One of the two posts of a 30 t hand-pumped shop press. It ties the header at the top to the height-adjustable bed. Heights count from the floor, insets from the post's outer back.

- Header: two beams 101.2 mm apart straddle the post. Each takes two M16 bolts, at heights 1,570 and 1,622, inset 29. The header's top is at 1,650. Nuts go inside the post.
- Bed: two beams 102 mm apart straddle the post and rest on a 25 mm cross pin, inset 26, at seven heights from 122 to 992, every 145.
- Foot and tie: M10 bolts through the back at height 32, 26 either side of centre. Braces: the same at 312.
- A carriage slides on the post's two sides; its end passes 58 mm from the back.
- Load: 147 kN of tension from pin to header.
- Unheated, damp workshop. 4,000 a year.

The post needs two parallel sides for the pin, the header and the carriage, and a flat back for the foot. A channel open inward gives all three: hot-rolled S355, 100 x 55 x 10, sawn to 1,650 mm. The 55 mm flanges end 3 mm short of the carriage.

The pin sets the wall. Each flange takes 73.5 kN on 25 x 10 mm, or 294 MPa against a yield of 355; 8 mm would see 368.

At a pin hole that meets a web slot, 1,200 mm² are left, so tension is 122 MPa. The pull runs 9 to 11 mm off that section's centre, which raises the flange edge to 250 to 275 MPa.

Pin holes are 26 mm, for a pin that is moved by hand. They are drilled through both flanges at once, so the pin lies level. The header holes are 17.5 mm, and their inset leaves 19 mm to the web's inner face for a ring spanner. The web has two slots, 370 x 18 mm.

The model, in CadQuery:

```python
"""Upright, drawn lying down: heights (z in the names) run along +X from the floor, insets along +Z from the outer back."""

import cadquery as cq

M10_HOLE = 11
M16_HOLE = 17.5
HEIGHT = 1650
POST_DEPTH, POST_FLANGE, POST_T = 100, 55, 10
HOLE_INSET, PIN_HOLE = 26, 26
PIN_LEVELS = [122 + 145 * k for k in range(7)]
WEB_SLOTS, SLOT_LENGTH, SLOT_WIDTH = (524, 1158), 370, 18
HEADER_DEPTH = 108
HEADER_BOLT_PITCH = 52
HEADER_BOLT_INSET = 29  # a ring spanner fits between nut and web
HEADER_Z = HEIGHT - HEADER_DEPTH / 2
WEB_BOLT_Y = 26
FOOT_BOLT_Z = 32
BRACE_TOP_Z = 312


def rolled_channel(depth, flange, t):
    """Section of a hot-rolled channel: its back on the Y axis, its flanges toward +Z."""
    outer, inner = depth / 2, depth / 2 - t
    return (
        cq.Workplane("YZ")
        .polyline([
            (-outer, 0), (outer, 0), (outer, flange), (inner, flange),
            (inner, t), (-inner, t), (-inner, flange), (-outer, flange),
        ])
        .close()
    )


upright = rolled_channel(POST_DEPTH, POST_FLANGE, POST_T).extrude(HEIGHT)

web_openings = (
    cq.Workplane("XY")
    .pushPoints([(z, 0) for z in WEB_SLOTS])
    .slot2D(SLOT_LENGTH, SLOT_WIDTH)
    .pushPoints([(z, y) for z in (FOOT_BOLT_Z, BRACE_TOP_Z) for y in (-WEB_BOLT_Y, WEB_BOLT_Y)])
    .circle(M10_HOLE / 2)
    .extrude(POST_T)
)

flange_holes = (
    cq.Workplane("XZ")
    .pushPoints([(z, HOLE_INSET) for z in PIN_LEVELS])
    .circle(PIN_HOLE / 2)
    .pushPoints([(HEADER_Z + s * HEADER_BOLT_PITCH / 2, HEADER_BOLT_INSET) for s in (-1, 1)])
    .circle(M16_HOLE / 2)
    .extrude(POST_DEPTH, both=True)
)

result = upright.cut(web_openings).cut(flange_holes)
```
